A robot's battery is pushed in by hand from the front, and this piece carries and guides its left side. One per robot, 200 a year.

Datum: robot's middle plane, top of the floor, and x = 0 midway between the axles, positive to the rear.
- Battery: 400 × 200 × 190, 18.5 kg, upright corners of 6 mm radius. Home, it lies from x -278 to 122, centred, with its underside 12 above the floor.
- It must meet a floating connector within 0.5 mm sideways.
- The 3 mm floor has three 5.5 holes, 92 left of the middle, at x -250, -80 and 90, reached from below.
- Room: tub wall 122 from the middle, but from x -302 to -158 a drive's pad on it comes in to 114, from 6 above the floor; front wall at x -305; at the rear a plate begins at x 136, 15 above the floor.
- Worst load: 400 N rearward from the battery in a hard stop while reversing.
- The battery's steel case must slide without grease.

A steel case sliding dry by hand suits acetal, milled from bar; it needs no grease and does not scratch the case. The bed is 12 high, as the connector asks. That also gives an M5 × 14 screw from below 11 mm of thread and keeps its tip 1 mm under the battery.

An outer lip, 8 high and 6.9 wide, stands 0.1 mm off the battery's side. Over the first 15 mm it flares by about 2 mm, so the pack finds its way in. The floor's 5.5 holes leave the M5 screws 0.25 mm of play each way, so the rail can sit that much further out. With a lip 0.5 off, the pack could stray 0.5 + 0.25 = 0.75 mm, past the connector's 0.5; with 0.1 it strays 0.1 + 0.25 = 0.35 mm at most. While its screws are tightened, the rail is held away from the robot's middle, at the end of that play: the gap is then 0.35 mm, and the pack can't push the lip any further out. At the other end of the play the lip would pinch the pack by 0.25 - 0.1 = 0.15 mm. The right rail limits the stray to the right, so its designer is asked for the same 0.1 mm and the same way of fitting.

At the rear the full 30 mm width rises into a stop 9.8 thick. The 400 N load shears it with 400 / (30 × 9.8) = 1.4 MPa. The inside corner has a 5.5 radius, smaller than the battery's 6, so the pack lands on the flat and not in the corner.

The model, in build123d:

```python
"""Left rail. x and z are measured from the robot's datum; y = 0 is the rail's own middle, 92 left of the robot's, and y points to the right."""

import math
from build123d import *

BATTERY, BATTERY_X = (400, 200, 190), -78
RAIL_W, RAIL_T, RAIL_LIP, RAIL_Y, RAIL_FROM, RAIL_STOP, RAIL_SCREW_X = 30, 12, 8, 92, -302, 10, (-250, -80, 90)
SUNK = (Align.CENTER, Align.CENTER, Align.MAX)


def rounded(points):
    """A polygon of (x, y) or (x, y, corner radius)."""
    face = Face(Wire.make_polygon([(p[0], p[1], 0) for p in points]))
    for p in points:
        if len(p) > 2 and p[2] > 0:
            face = face.fillet_2d(p[2], [min(face.vertices(), key=lambda v: math.dist((v.X, v.Y), p[:2]))])
    return face if face.normal_at().Z > 0 else -face


def drilled(places, d, depth):
    with Locations(*places):
        Cylinder(d / 2, depth, align=SUNK, mode=Mode.SUBTRACT)


RAIL_TO = BATTERY_X + BATTERY[0] / 2 + RAIL_STOP
side = -1

with BuildPart() as part:
    with Locations((RAIL_FROM, 0, 0)):
        Box(RAIL_TO - RAIL_FROM, RAIL_W, RAIL_T + RAIL_LIP, align=(Align.MIN, Align.CENTER, Align.MIN))
    edge, stop = side * (BATTERY[1] / 2 + 0.1 - RAIL_Y), RAIL_TO - RAIL_STOP + 0.2  # the lip's gap grows to 0.35, as the rail is held outward while it is screwed down
    with BuildSketch(Plane.XY.offset(RAIL_T)):
        add(rounded([(RAIL_FROM - 5, edge + side * 3), (RAIL_FROM + 15, edge), (stop, edge, 5.5), (stop, -side * RAIL_W), (RAIL_FROM - 5, -side * RAIL_W)]))
    extrude(amount=RAIL_LIP, mode=Mode.SUBTRACT)
    drilled([Pos(x, 0, RAIL_T) for x in RAIL_SCREW_X], 5, RAIL_T)

result = part.part
```
